We need a ring for the foot of a helicopter's 12 mm rotor mast. It sits on the inner ring of a shielded 6001 bearing, whose top face is our datum, z = 0. That inner ring is 17 mm across outside; the shield and the fixed outer ring beside it lie level with the datum and must not be touched.

At z = 3 mm two things rest on the ring. One is a hardened sleeve, 16 mm across, that turns with the mast. The other is the main gear's aluminium hub with its clutch: the clutch's end face lies between 16 and 22 mm diameter, and the hub's face starts at 22.8 mm.

Normally all of this turns together. When the motor stops, the gear stands still while mast and ring run on at up to 1,550 rpm, so the hub slides on the ring under its own weight, a few newtons. On the ground the ring also carries the rotor, about 2 kg. We build 100 a year.

The ring has two jobs: it sets a height of 3 mm, and it is a plain thrust bearing for the moments when the gear stands still. Brass runs well against both steel and aluminium without much care, and it turns quickly from bar, so I use it for the whole piece.

The foot is 16 mm across and 1 mm high. That keeps it on the bearing's 17 mm inner ring and off the shield. Above it a flange 2 mm thick widens to 24 mm. It passes 1 mm over the shield and the fixed outer ring, and supports the sleeve, the clutch's whole end face and the first 0.6 mm of the hub's face.

At the flange's rim the sliding speed is 0.012 x 162 = 1.9 m/s, under only a few newtons. The bore is 12.1 mm, so the ring slips over the 12 mm mast and the bearing's face squares it up.

CAD program (CadQuery, mm):

```python
"""Mast spacer."""

import cadquery as cq

CLUTCH_Z = 439
LOWER_BEARING_Z = 428

MAST_SPACER = [(6.05, 0), (8, 0), (8, 1), (12, 1), (12, CLUTCH_Z - LOWER_BEARING_Z - 8), (6.05, CLUTCH_Z - LOWER_BEARING_Z - 8)]  # the gear's hub runs on it in autorotation

result = cq.Workplane("XZ").polyline(MAST_SPACER).close().revolve(360, (0, 0, 0), (0, 1, 0))
```
